A thermometer pocket stands up from a transformer's cover, and when no thermometer is in it, rain and dirt must stay out. The pocket is a steel tube, 18 across outside with a 12 bore. It has an M18 x 1.5 outside thread running 22 down from its mouth, and stands 38 above the cover. The mouth's outer edge has a 1 mm chamfer. The nearest fitting is 29 from the pocket's axis.

Please design the cover for it. It's taken off by hand, perhaps once a year, and holds no pressure. The pocket can reach 100 °C in summer, and the site -40 °C in winter. Quantity: 1,200 a year.

No pressure and a hand-tight thread make this a plastic part. PA6 stands the 100 °C of the pocket and doesn't rust onto the steel thread, as a metal cap could. The grade must be stabilised against heat and sunlight, or the cap turns brittle and cracks. It is injection moulded, and the core unscrews to release the thread.

The cap seats with its roof on the pocket's mouth. Its skirt reaches 19 down, so nearly all of the 22 mm thread is covered and water runs off below the mouth. The inside is threaded M18 x 1.5 up to 1 mm under the roof.

The roof is 3 thick. The wall goes from 3 at the rim to 2.5 at the top, so sections stay even and the outside has draft. The largest diameter, over the ribs, is 26, which leaves 16 mm for fingers beside the nearest fitting. The top edge is rounded to 4.

With a smooth, round outside, nothing would keep the cap from turning with the core as that unscrews, and wet fingers would find little hold. So the skirt has twelve half-round ribs, 1 high and 2 wide, from the rim up to the top rounding. They lean in with the wall, so the mould still draws off. They cost 1 mm of the 17 that a plain skirt would leave for fingers.

CAD program (OpenSCAD, mm):

```openscad
// Pocket cap. Origin on the pocket's mouth.

$fn = 96;

POCKET_D = 18;
POCKET_CAP_L = 19;
RIBS = 12;
RIB_H = 1;  // half-round, so twice as wide
RIB_L = POCKET_CAP_L - 1;  // from the rim up to the top rounding

function point(corner) = [corner[0], corner[1]];
function unit(v) = v / norm(v);

// The arc that rounds corner p, on the way from a to b.
function arc(a, p, b, radius) =
    let (
        u = unit(a - p),
        w = unit(b - p),
        half = acos(u * w) / 2,
        centre = p + unit(u + w) * radius / sin(half),
        start = p + u * radius / tan(half) - centre,
        from = atan2(start[1], start[0]),
        sweep = sign(cross(w, u)) * (180 - 2 * half),
        steps = ceil($fn / 4)
    )
    [for (i = [0 : steps])
        centre + radius * [cos(from + sweep * i / steps), sin(from + sweep * i / steps)]];

// A polygon whose corners are [u, v], or [u, v, radius] where rounded.
module outline(corners) {
    n = len(corners);
    polygon([
        for (i = [0 : n - 1])
            let (corner = corners[i], p = point(corner))
            each len(corner) == 3
                ? arc(point(corners[(i + n - 1) % n]), p, point(corners[(i + 1) % n]), corner[2])
                : [p]
    ]);
}

// The ribs lean in with the wall. They keep the cap from turning with the mould's core, and give fingers a hold.
translate([0, 0, -POCKET_CAP_L])
    linear_extrude(height = RIB_L, scale = 1 - 0.5 / 12 * RIB_L / (POCKET_CAP_L + 3))
        for (i = [0 : RIBS - 1])
            rotate(i * 360 / RIBS)
                translate([12, 0])
                    circle(r = RIB_H, $fn = 24);

rotate_extrude()
    outline([
        [0, 0],
        [POCKET_D / 2, 0, 1],
        [POCKET_D / 2, -POCKET_CAP_L],
        [12, -POCKET_CAP_L],
        [11.5, 3, 4],
        [0, 3]
    ]);
```
